This is the frame of a finger orthosis, ten a year, strapped on the back of a right hand 84 mm wide (arch radius about 220 mm) and steadied on the wrist through foam of 31 mm outside radius, its crown 7.5 mm above the datum. From the top face at the middle of a spring block's front edge, x toward the wrist, it takes that 90 x 48 mm block (M3 screws at x 8 and 78, y ±12, in melted-in inserts 5 mm long that take a 4 mm hole; 4.2 mm locating holes at x 55, y ±12), a 12 x 1 mm strap crossing under it at x 22, and 1.5 mm spring legs from both sides at x 43, 7.5 mm down, each in a 19 x 6 x 6 mm lever at y ±43.5. An M4 hinge screw at x -7.5, 4 mm down, carries four finger plates, 16.5 mm wide at the hinge and 22 mm apart, whose 11 mm wide heels each press down with 98 N about 5 mm behind the screw.

Arch, hinge and wrist support want to be one piece, and ten a year pay for no mould, so I sinter it in PA12 and drill the spring-leg holes afterwards. A slab 100 mm wide and 11.5 mm thick at its sides is hollowed to 220 mm radius, which leaves 7 mm at the crown. Along the front I keep a beam 9 mm thick, because it backs the four ledges that take 98 N each. The gaps between finger plates are 5.5 mm, so the three lugs are 5 mm wide. The outer ones are bored 4.2 mm; the middle one is 3.4 mm, so that the screw forms its own thread there. Side arms 88 mm apart take the hand between them, and a tongue 3 mm thick arches over the wrist. Two pegs locate the block, a ramped tunnel lets the strap through under it, and pockets open below take the levers. Each arm carries a round boss.

The model, in CadQuery:

```python
"""Dorsal plate."""

import math
import cadquery as cq

PLATE_FRONT, PLATE_W, PLATE_T = -2.7, 100, 11.5
PLATE_EDGE_R = 3
STEP_X, WING_X, WING_T = 92, 103, 6.5
VAULT_R, VAULT_T = 220, 7  # hollow for the back of the hand
BEAM_X, BEAM_T = 2, 9  # the vault leaves a beam along the front edge, which backs the ledges
TONGUE_R, TONGUE_RISE = 34, 10.5
TONGUE_T = 3
TONGUE_X, TONGUE_WAIST_X, TONGUE_END_X = 91, 116, 156
TONGUE_W, TONGUE_END_W, TONGUE_CORNER_R = 57, 31, 5
ARM_X, ARM_W, ARM_T, ARM_DROP, ARM_EDGE_R = 6.5, 12.5, 6, 30, 2
BOSS_D, BOSS_L, BOSS_EDGE_R, BOSS_BLEND_R = 12, 12.5, 1.5, 2
SEAT_H, SEAT_INSET = 1.3, 1  # the block's seat
TUNNEL_H, TUNNEL_RAMP = 3.5, 8  # under the block; the strap is drawn through with its hook-and-loop end, 3 thick at most
PEG_D = 3.8
PEG_H = 4
PEG_X = 55
PEG_Y = 12
PEGS = [(PEG_X, side * PEG_Y) for side in (-1, 1)]
INSERT_D = 4
INSERT_HOLE_L = 6
ANCHOR_X, ANCHOR_Z = 43, -7.5  # hole for a knuckle spring's rear leg
ANCHOR_L = 16
LEVER_Y = 43.5
LEVER_W = 6
LEVER_L = 19
LEVER_NOSE = 3
LEVER_PLAY = 0.3
ADJUST_GAP = 2.5
PIVOT_X = -7.5
PIVOT_Z = -4
PIVOT_BORE = 4.2
FINGER_PITCH = 22
LUG_W = 5
LUG_R = 4.75
LUG_EDGE_R = 0.8
LUG_YS, LUG_ROOT_X = (-FINGER_PITCH, 0, FINGER_PITCH), 1.5
STUB_X, STUB_Y, STUB_H, STUB_R = -5.2, -44.5, 7, 2  # at the front corner, behind the pivot's bare thread
GRIP_BORE = 3.4  # the screw forms its own thread in the middle lug, which locks it as a nylon nut would
RIB_DEPTH, RIB_ANGLE, RIB_R = 11, 28, 3  # under the outer lugs, between the wearer's knuckles
LEDGE_X, LEDGE_W, LEDGE_DROP = 3, 11, BEAM_T + PIVOT_Z  # its top stops the straight finger, its underside the bent one
HEEL_R = 6
HEEL_ANGLE = -18
SCOOP_R = HEEL_R + 0.6  # the heel swings in a scoop of the front edge, whose root is rounded up to the heel
KNUCKLE_R = 4.25
NOTCH_W = LEDGE_W + 0.6
LEAD_IN = 0.3
CROSS_HOLE_D = 1.7
BLOCK_L = 90
BLOCK_W = 48
MOUNT_XS = (8, 78)
MOUNT_Y = 12
MOUNTS = [(x, side * MOUNT_Y) for x in MOUNT_XS for side in (-1, 1)]
STRAP_X = 22
STRAP_W = 12
STRAP_PLAY = 0.5
FINGERS = ("index", "middle", "ring", "little")


def finger_y(finger):
    return (FINGERS.index(finger) - 1.5) * FINGER_PITCH


def polar(radius, angle):
    return radius * math.cos(math.radians(angle)), radius * math.sin(math.radians(angle))


crown = TONGUE_RISE - TONGUE_R
half = [(TONGUE_X, TONGUE_W / 2), (TONGUE_WAIST_X, TONGUE_W / 2), (TONGUE_END_X, TONGUE_END_W / 2)]
plan = (
    cq.Workplane("XY", origin=(0, 0, crown))
    .polyline([(x, -y) for x, y in half] + half[::-1])
    .close()
    .extrude(-2 * crown)
    .edges("|Z")
    .edges("not <X")
    .fillet(TONGUE_CORNER_R)
)
arch = (
    cq.Workplane("YZ", origin=(TONGUE_X, 0, crown))
    .circle(TONGUE_R)
    .extrude(TONGUE_END_X - TONGUE_X)
    .intersect(plan)
)
tongue_top = arch.faces(">Z").val()

# slab with stepped rear corners
plate = (
    cq.Workplane("XZ", origin=(0, PLATE_W / 2, 0))
    .polyline([(PLATE_FRONT, 0), (PLATE_FRONT, -PLATE_T), (STEP_X, -PLATE_T), (STEP_X, -WING_T),
               (WING_X, -WING_T), (WING_X, 0)])
    .close()
    .extrude(PLATE_W)
    .edges("(|X and >Z) or <X")
    .fillet(PLATE_EDGE_R)
)

# vault, flattened under the front beam
for start, end, depth in ((PLATE_FRONT, BEAM_X, BEAM_T), (BEAM_X, STEP_X, 0)):
    limit = (
        cq.Workplane("XY")
        .box(end - start, PLATE_W, PLATE_T, centered=(False, True, False))
        .translate((start, 0, -depth - PLATE_T))
    )
    vault = (
        cq.Workplane("YZ", origin=(start, 0, -VAULT_T - VAULT_R))
        .circle(VAULT_R)
        .extrude(end - start)
        .intersect(limit)
    )
    plate = plate.cut(vault)

# wrist tongue, closed at the front by a wall
wall_r = TONGUE_R - TONGUE_T / 2
wall_y = math.sqrt(wall_r**2 - crown**2)
wall = (
    cq.Workplane("YZ", origin=(TONGUE_X, 0, 0))
    .moveTo(-wall_y, 0)
    .threePointArc((0, crown + wall_r), (wall_y, 0))
    .close()
    .extrude(TONGUE_T)
)
tongue = cq.Workplane(obj=cq.Solid.makeSolid(tongue_top.thicken(-TONGUE_T).Shells()[0]))
hollow = (
    cq.Workplane("YZ", origin=(TONGUE_X + TONGUE_T, 0, crown))
    .circle(TONGUE_R - TONGUE_T)
    .extrude(WING_X - TONGUE_X)
)
plate = plate.union(wall).union(tongue).cut(hollow)

# side arms with their bosses
above = (
    cq.Workplane("XY")
    .box(PLATE_W, 2 * PLATE_W, PLATE_W, centered=(True, True, False))
    .translate((0, 0, -VAULT_T))
)
boss = (
    cq.Workplane("XZ", origin=(ARM_X, (ARM_T - PLATE_W) / 2, -ARM_DROP))
    .circle(BOSS_D / 2)
    .extrude(BOSS_L + ARM_T / 2)
)
boss_root = cq.selectors.BoxSelector(
    (ARM_X - ARM_W, -PLATE_W / 2 - 1, -ARM_DROP - ARM_W),
    (ARM_X + ARM_W, -PLATE_W / 2 + 0.75 * ARM_EDGE_R, -ARM_DROP + ARM_W),
    boundingbox=True,
)
arm = (
    cq.Workplane("XZ", origin=(ARM_X, ARM_T - PLATE_W / 2, -ARM_DROP / 2))
    .slot2D(ARM_DROP + ARM_W, ARM_W, 90)
    .extrude(ARM_T)
    .faces("|Y")
    .edges()
    .fillet(ARM_EDGE_R)
    .cut(above)
    .union(boss)
    .edges(boss_root)
    .fillet(BOSS_BLEND_R)
    .faces("<Y")
    .edges()
    .fillet(BOSS_EDGE_R)
)
plate = plate.union(cq.Workplane("XY").add(arm).add(arm.mirror("XZ")))

# hinge lugs; the outer two have a rib
lugs = cq.Workplane("XY")
bores = cq.Workplane("XY")
for y in LUG_YS:
    dx, dz = polar(LUG_R, -90 - (RIB_ANGLE if y else 0))
    rim = (PIVOT_X + dx, PIVOT_Z + dz)
    top = (PIVOT_X, PIVOT_Z + LUG_R)
    rib = [(PLATE_FRONT, -RIB_DEPTH)] if y else []
    lug = (
        cq.Workplane("XZ", origin=(0, y + LUG_W / 2, 0))
        .polyline([top, (LUG_ROOT_X, 0), (LUG_ROOT_X, -VAULT_T), *rib, rim])
        .threePointArc((PIVOT_X - LUG_R, PIVOT_Z), top)
        .close()
        .extrude(LUG_W)
    )
    if y:
        lug = lug.edges("|Y").edges("<Z").fillet(RIB_R)
    lugs = lugs.add(lug.faces("|Y").edges().fillet(LUG_EDGE_R))
    bores = bores.add(
        cq.Workplane("XZ", origin=(PIVOT_X, y + LUG_W / 2, PIVOT_Z))
        .circle((PIVOT_BORE if y else GRIP_BORE) / 2)
        .extrude(LUG_W)
    )

stub_l = LUG_ROOT_X - STUB_X + STUB_R
stub = (
    cq.Workplane("XY", origin=(STUB_X + stub_l / 2, STUB_Y, -STUB_H / 2))
    .box(stub_l, LUG_W, STUB_H)
    .edges("|Y")
    .fillet(STUB_R)
    .faces("|Y")
    .edges()
    .fillet(LUG_EDGE_R)
)
plate = plate.union(lugs.add(stub)).cut(bores)

# ledges that stop the finger plates, each under a scoop for the heel
land = polar(KNUCKLE_R, HEEL_ANGLE)
ledges = cq.Workplane("XY")
scoops = cq.Workplane("XY")
for finger in FINGERS:
    y = finger_y(finger)
    ledges = ledges.add(
        cq.Workplane("XZ", origin=(PIVOT_X, y + LEDGE_W / 2, PIVOT_Z))
        .polyline([land, (LEDGE_X, land[1] - LEAD_IN), (LEDGE_X, -LEDGE_DROP), (-PIVOT_X, -LEDGE_DROP),
                   polar(-PIVOT_X, HEEL_ANGLE)])
        .close()
        .extrude(LEDGE_W)
    )
    scoops = scoops.add(
        cq.Workplane("XZ", origin=(PIVOT_X, y + NOTCH_W / 2, PIVOT_Z))
        .moveTo(0, 0)
        .lineTo(*polar(SCOOP_R, HEEL_ANGLE))
        .threePointArc(polar(SCOOP_R, HEEL_ANGLE + 45), polar(SCOOP_R, HEEL_ANGLE + 90))
        .close()
        .extrude(NOTCH_W)
        .edges("|Y")
        .edges("<Z")
        .fillet(SCOOP_R - HEEL_R)
    )
plate = plate.union(ledges).cut(scoops)

# seat of the block, crossed by the strap's tunnel
seat = (
    cq.Workplane("XY", origin=(BLOCK_L / 2, 0, 0))
    .rect(BLOCK_L - 2 * SEAT_INSET, BLOCK_W - 2 * SEAT_INSET)
    .extrude(SEAT_H)
)
mouth = BLOCK_W / 2 + SEAT_INSET
half = [(mouth, SEAT_H - TUNNEL_H), (mouth + TUNNEL_RAMP, 0), (mouth + TUNNEL_RAMP, SEAT_H)]
tunnel = (
    cq.Workplane("YZ", origin=(STRAP_X - STRAP_W / 2 - STRAP_PLAY, 0, 0))
    .polyline(half + [(-y, z) for y, z in half[::-1]])
    .close()
    .extrude(STRAP_W + 2 * STRAP_PLAY)
)
pegs = (
    cq.Workplane("XY")
    .pushPoints(PEGS)
    .circle(PEG_D / 2)
    .extrude(PEG_H)
    .faces(">Z")
    .edges()
    .chamfer(0.5)
)
plate = plate.union(seat).cut(tunnel).union(pegs)

holes = (
    cq.Workplane("XY", origin=(0, 0, SEAT_H))
    .pushPoints(MOUNTS)
    .circle(INSERT_D / 2)
    .extrude(-INSERT_HOLE_L)
)
for side in (-1, 1):
    holes = holes.add(
        cq.Workplane("XZ", origin=(ANCHOR_X, side * PLATE_W / 2, ANCHOR_Z))
        .circle(CROSS_HOLE_D / 2)
        .extrude(side * (ANCHOR_L + 1))
    )
plate = plate.cut(holes)

# pockets for the anchor levers
pockets = (
    cq.Workplane("XY", origin=(0, 0, ANCHOR_Z + LEVER_W / 2 + ADJUST_GAP))
    .pushPoints([(ANCHOR_X - LEVER_NOSE + LEVER_L / 2, side * LEVER_Y) for side in (-1, 1)])
    .rect(LEVER_L + 6 * LEVER_PLAY, LEVER_W + 2 * LEVER_PLAY)
    .extrude(-PLATE_T)
    .edges("|Z")
    .fillet(LEVER_PLAY)
)
plate = plate.cut(pockets)

result = plate
```
